A drum pedal's axle turns a chain's pull into the swing of a beater. Positions are along the axle from the pedal's middle, right positive.

- Two 608 bearings (bore 8, width 7, inner ring 12.5 mm outside) fill -66 to -59 and 59 to 66. Their housings may be a few tenths out in spacing.
- A cam 18 mm wide at 0 and a beater holder 13 mm wide at -18 turn with the axle without slip, and can be shifted along it. Their bores follow the axle; there is room for 12 mm.
- A spring crank with an 8 mm bore fills -78 to -66. The player clamps it at any angle with a pointed screw; it passes 2 Nm.
- A bought M6 lock nut, up to 7 mm high, bears on the right bearing from 66.
- The axle is inserted from the right, through a 16 mm opening.
- Load: 300 N across the middle, and 11 Nm between cam and holder.
- Damp storage. 30,000 a year.

Drawn hexagon bar gives cam and holder a positive drive along the whole middle, with no milling. I use free-cutting 11SMnPb30, 9.5 mm across flats, turned at both ends and chrome plated.

The bearings' centres are 125 mm apart, so bending is 300 × 125 / 4 = 9,400 Nmm, about 105 MPa in the hexagon. Torsion adds about 68 MPa.

The journals are 7.97 mm, to slide into the bearings. On the right, the hexagon ends at 59 and the nut pulls the inner ring against that shoulder. The corners are 11 mm across, so they touch the inner ring alone. On the left the hexagon stops 0.6 mm short of the bearing, so errors in housing spacing cannot jam it.

The left journal runs on to -78 and stays round, which lets the crank clamp at any angle. A relief 4.6 mm across, hidden inside the right bearing, gives the thread its run-out. The thread ends at 74.5.

CAD program (CadQuery, mm):

```python
"""Axle."""

import math

import cadquery as cq

HEAD_OUT = 66
BEARING_W = 7
SEAT_X = HEAD_OUT - BEARING_W
HEX_AF = 9.5
JOURNAL_D = 7.97
HEX_GAP = 0.6
AXLE_LEFT, AXLE_RIGHT, RELIEF_W, RELIEF_D = -78, 74.5, 1.5, 4.6

left, r = -SEAT_X + HEX_GAP, JOURNAL_D / 2

hexagon = (
    cq.Workplane("XY", origin=(0, 0, left))
    .polygon(6, HEX_AF / math.cos(math.pi / 6))
    .extrude(SEAT_X - left)
)

shaft = (
    cq.Workplane("XZ")
    .polyline([
        (0, AXLE_LEFT),
        (r - 0.5, AXLE_LEFT),
        (r, AXLE_LEFT + 0.5),
        (r, HEAD_OUT - RELIEF_W - 0.4),
        (r - 0.4, HEAD_OUT - RELIEF_W),
        (RELIEF_D / 2, HEAD_OUT - RELIEF_W),
        (RELIEF_D / 2, HEAD_OUT),
        (3, HEAD_OUT),
        (3, AXLE_RIGHT - 0.8),
        (2.2, AXLE_RIGHT),
        (0, AXLE_RIGHT),
    ])
    .close()
    .revolve(360, (0, 0, 0), (0, 1, 0))
)

result = hexagon.union(shaft)
```
